In each fork of a pallet truck, a lever with two arms pushes the load rollers down. The lifting rod acts near the inner arm, so the outer arm gets its share of the torque, 570 N·m in an overload, through this part alone. It connects a lug to the outer arm, whose facing sides are 69 mm apart; both have a 16 mm radius round the lever's axis. A 20 mm pin runs through on that axis, fits closely and turns with the lever. The fork's roof lies 18 mm above the axis. Dust and floor dirt reach it. Yearly need: 400.

Torque round a pin calls for a tube. The roof allows a radius of less than 18 mm, and the plates end at 16. I take 30 mm outside, which leaves 3 mm to the roof. With the 20 mm bore the torsional modulus is 4,250 mm³, and 570 N·m gives 134 MPa in shear. S355 bears that and can be welded to lug and arm.

The wall is 5 mm thick and stays whole. A cross hole for a screw to keep the pin would weaken the one piece that carries this torque, so the pin has to be secured elsewhere.

It is turned from bar and faced to 69 mm, which spaces the lug and the arm. The bore is reamed to size through the welded lever, because the pin must pass all its plates in one line.

The model, in build123d:

```python
"""Long lever tube. Carries the outer arm's torque, so its wall stays whole."""

from build123d import *

FORK_X = 203
LINK_X = 163.5
PIN_D = 20
PLATE_T = 10
EYE_GAP = 38
LINK_WIDTH = EYE_GAP + 2 * PLATE_T
LEVER_HALF = FORK_X - LINK_X + LINK_WIDTH / 2
LEVER_TUBE_D, LEVER_LONG_TUBE = 30, 2 * LEVER_HALF - LINK_WIDTH - PLATE_T


def turned(*points):
    """The half section of a round piece, from (diameter, z) or (diameter, z, chamfer) corners."""
    with BuildSketch(Plane.XZ) as half:
        with BuildLine():
            Polyline(*[(p[0] / 2, p[1]) for p in points], close=True)
        make_face()
        for p in points:
            if len(p) == 3:
                chamfer(half.vertices().sort_by_distance((p[0] / 2, p[1], 0))[0], p[2])
    return half.sketch


def tube_section(outer, bore, length, lead=0.5):
    return turned((bore, 0, lead), (outer, 0, 0.5), (outer, length, 0.5), (bore, length, lead))


with BuildPart() as tube:
    revolve(tube_section(LEVER_TUBE_D, PIN_D, LEVER_LONG_TUBE), Axis.Z)

result = tube.part
```
